- A robot's turret hangs from the turning case of its main reducer. This part joins the two. 300 a year.
- Datum: the turret's flat top face, z up, on the turning axis.
- Reducer: its flange, Ø222, has its underside at z = 16. Eight M8 screws come down through it on Ø206, first at 22.5°, and reach 15 mm below it. Under the flange the case is Ø181.96 and passes on down into the turret.
- Turret: ten M10 screws come up through its flange on Ø306, at 60, 90, 120, 190, 210, 240, 270, 300, 330 and 350°. They reach z = 14.
- Room: a fixed housing of Ø336 surrounds it.
- Load: 713 N m about the axis, 2,000 N m tilting, 1.4 kN hanging.
- Inside a closed housing, near grease.

Two screw circles of different size face each other, so the part is a flat ring with threads in both. The gap fixes its thickness at 16 mm.

S355 steel suits the threads. Tilting puts about 4 × 2,000 / (10 × 0.306) = 2.6 kN on an M10 screw, and a tenth more on the worst, as they are unevenly spaced. That comes on top of the preload, and each screw has 14 mm of thread to hold it. The M8 screws are fewer and on a smaller circle, so they take more: 4 × 2,000 / (8 × 0.206) = 4.9 kN each, on 15 mm of thread. That is still well below the 17 kN or so to which an M8 screw of class 8.8 is tightened, so the joint stays shut.

The blank is laser cut from plate, then turned on both sides so that the turret hangs square to the reducer. The bore is turned to 182 mm and centres the ring on the case with 0.04 mm of play. The outside is 326 mm: 5 mm of metal remains outside the M10 threads, and 5 mm of air inside the housing.

All threads go right through, which lets them be tapped in a jig without blind ends. The ring is blackened, as paint would spoil the faces.

The model, in build123d:

```python
"""J1 ring."""

import math
from collections import namedtuple
from build123d import *

X, Y, Z = Vector(1, 0, 0), Vector(0, 1, 0), Vector(0, 0, 1)
LEAD_IN = 0.5
SEAL_LEAD_ANGLE = 30
PITCH = {3: 0.5, 4: 0.7, 5: 0.8, 6: 1, 8: 1.25, 10: 1.5, 12: 1.75, 20: 1.5}  # M20 x 1.5 is the thread of cable glands
TAP_DRILL = {3: 2.5, 4: 3.3, 5: 4.2, 6: 5, 8: 6.8, 10: 8.5, 12: 10.2, 20: 18.5}


def at(origin, way, across=None):
    """A place whose Z points along way."""
    return Plane(origin, across or (Y if abs(Vector(way).X) > 0.99 else X), way).location


def spaced(count, first=0):
    return [first + 360 * k / count for k in range(count)]


def polar(radius, angle):
    return radius * math.cos(math.radians(angle)), radius * math.sin(math.radians(angle))


def placed(place, points, z=0):
    """Flat points, put at a place."""
    return [(place * Pos(x, y, z)).position for x, y in points]


def circle_of(diameter, angles):
    return [polar(diameter / 2, a) for a in angles]


def ring(centre, way, diameter, angles):
    return placed(at(centre, way), circle_of(diameter, angles))


def corners(width, height, x=0, y=0):
    return [(x + i * width / 2, y + k * height / 2) for i, k in ((-1, -1), (1, -1), (1, 1), (-1, 1))]


Cut = namedtuple("Cut", "name kind size depth way points")
J1_CASE = 182
J1_CASE_PCD = 206
J1_CASE_SCREWS = spaced(8, 22.5)
J1_FLANGE_Z = (-236, -256)
TURRET_FACE = -272
TURRET_PCD, TURRET_SCREWS = 306, [60, 90, 120, 190, 210, 240, 270, 300, 330, 350]
J1_RING = 326
J1_RING_THICK = J1_FLANGE_Z[1] - TURRET_FACE
Round = namedtuple("Round", "start outer bore nose", defaults=[(LEAD_IN, LEAD_IN)])
R_J1_RING = Round(0, [(J1_RING, J1_RING_THICK)], [(J1_CASE, J1_RING_THICK)])


def flat_ring(diameter, angles, z):
    return ring(Z * z, Z, diameter, angles)


J1_RING_CUTS = [
    Cut("turret screws", "thread", 10, J1_RING_THICK + 1, Z, flat_ring(TURRET_PCD, TURRET_SCREWS, J1_RING_THICK)),
    Cut("reducer screws", "thread", 8, J1_RING_THICK + 1, Z, flat_ring(J1_CASE_PCD, J1_CASE_SCREWS, J1_RING_THICK)),
]


def tangents(arcs, inset=0):
    """For each arc of an outline: its centre, its radius, and the angles of the normals where it begins and ends."""
    arcs = [(Vector(x, y), r - inset) for x, y, r in arcs]
    normals = [math.atan2((b - a).Y, (b - a).X) - math.acos((r - s) / (b - a).length) for (a, r), (b, s) in zip(arcs, arcs[1:] + arcs[:1])]
    return [(centre, r, normals[k - 1], normals[k]) for k, (centre, r) in enumerate(arcs)]


def outline(arcs, inset=0):
    """The face inside an outline."""
    bends = []
    for centre, r, begin, end in tangents(arcs, inset):
        turn = (end - begin) % math.tau if r > 0 else -((begin - end) % math.tau)
        bends.append([centre + Vector(math.cos(begin + turn * t), math.sin(begin + turn * t)) * r for t in (0, 0.5, 1)])
    pairs = zip(bends, bends[1:] + bends[:1])
    return Face(Wire([e for a, b in pairs for e in (Edge.make_three_point_arc(*a), Edge.make_line(a[2], b[0]))]))


def disc(diameter, x=0, y=0):
    return Face(Wire.make_circle(diameter / 2, Plane((x, y, 0))))


def polygon(points):
    return Face(Wire.make_polygon([Vector(*p) for p in points]))


def half_section(points):
    """(diameter, z) points as a face to revolve about Z."""
    return polygon([(d / 2, 0, z) for d, z in points])


def turned(points, place=Location()):
    return place * Solid.revolve(half_section(points), 360, Axis.Z)


def rod(diameter, start, end, place=Location()):
    return place * Solid.make_cylinder(diameter / 2, abs(end - start), Plane((0, 0, min(start, end))))


def prism(face, start, end, place=Location()):
    return place * Solid.extrude(Pos(0, 0, start) * face, Z * (end - start))


def cutter(cut):
    d, deep = cut.size, cut.depth
    if cut.kind == "face":
        return prism(polygon(corners(*d)), 0, deep)
    if cut.kind in ("spot", "clear"):
        return prism(outline(d) if isinstance(d, list) else disc(d), 0, deep)
    if cut.kind == "bore":
        return turned([(0, 0.5), (d + 2 * LEAD_IN, 0.5), (d + 2 * LEAD_IN, 0), (d, -LEAD_IN), (d, -deep), (0, -deep)])
    if cut.kind == "mouth":
        return turned([(0, 0.5), (d + 2 * LEAD_IN, 0.5), (d + 2 * LEAD_IN, 0), (d - 2 * LEAD_IN, -2 * LEAD_IN), (0, -2 * LEAD_IN)])
    if cut.kind == "cone":
        long = deep / math.tan(math.radians(SEAL_LEAD_ANGLE))
        return turned([(0, 0.2), (d + 2 * deep, 0.2), (d + 2 * deep, 0), (d - 2 * deep, -2 * long), (0, -2 * long)])
    if cut.kind == "tap":
        floor = -deep - 3 * PITCH[d]
        return turned([(0, 2), (d, 2), (d, -deep), (TAP_DRILL[d], -deep), (TAP_DRILL[d], floor), (0, floor)])
    return rod(d, -deep, 2)


def machine(*cuts):
    """Takes machined features off the part that is being built."""
    for cut in cuts:
        tool = cutter(cut)
        add([at(p, cut.way) * tool for p in cut.points], mode=Mode.SUBTRACT)


def contour(start, steps, inside=False, nose=(LEAD_IN, LEAD_IN)):
    """The (diameter, z) points along one side of a turned piece, with a lead-in at each end and at each step that stands out."""
    way = 2 * LEAD_IN * (1 if inside else -1)
    points = [(steps[0][0] + way, start), (steps[0][0], start + LEAD_IN)]
    for (d, z), (following, _) in zip(steps, steps[1:]):
        if abs(d - following) < 2:
            points += [(d, z - 1), (following, z)] if (following > d) != inside else [(d, z), (following, z + 1)]
        elif (following > d) != inside:
            points += [(d, z), (following + way, z), (following, z + LEAD_IN)]
        else:
            points += [(d, z - LEAD_IN), (d + way, z), (following, z)]
    d, z = steps[-1]
    return points + [(d, z - nose[1]), (d + math.copysign(2 * nose[0], way), z)]


def lathe_section(shape):
    end = shape.outer[-1][1]
    inside = contour(shape.start, shape.bore, True) if shape.bore else [(0, shape.start), (0, end)]
    return half_section(contour(shape.start, shape.outer, nose=shape.nose) + inside[::-1])


with BuildPart() as part:
    revolve(lathe_section(R_J1_RING), Axis.Z)
    machine(*J1_RING_CUTS)

result = part.part
```
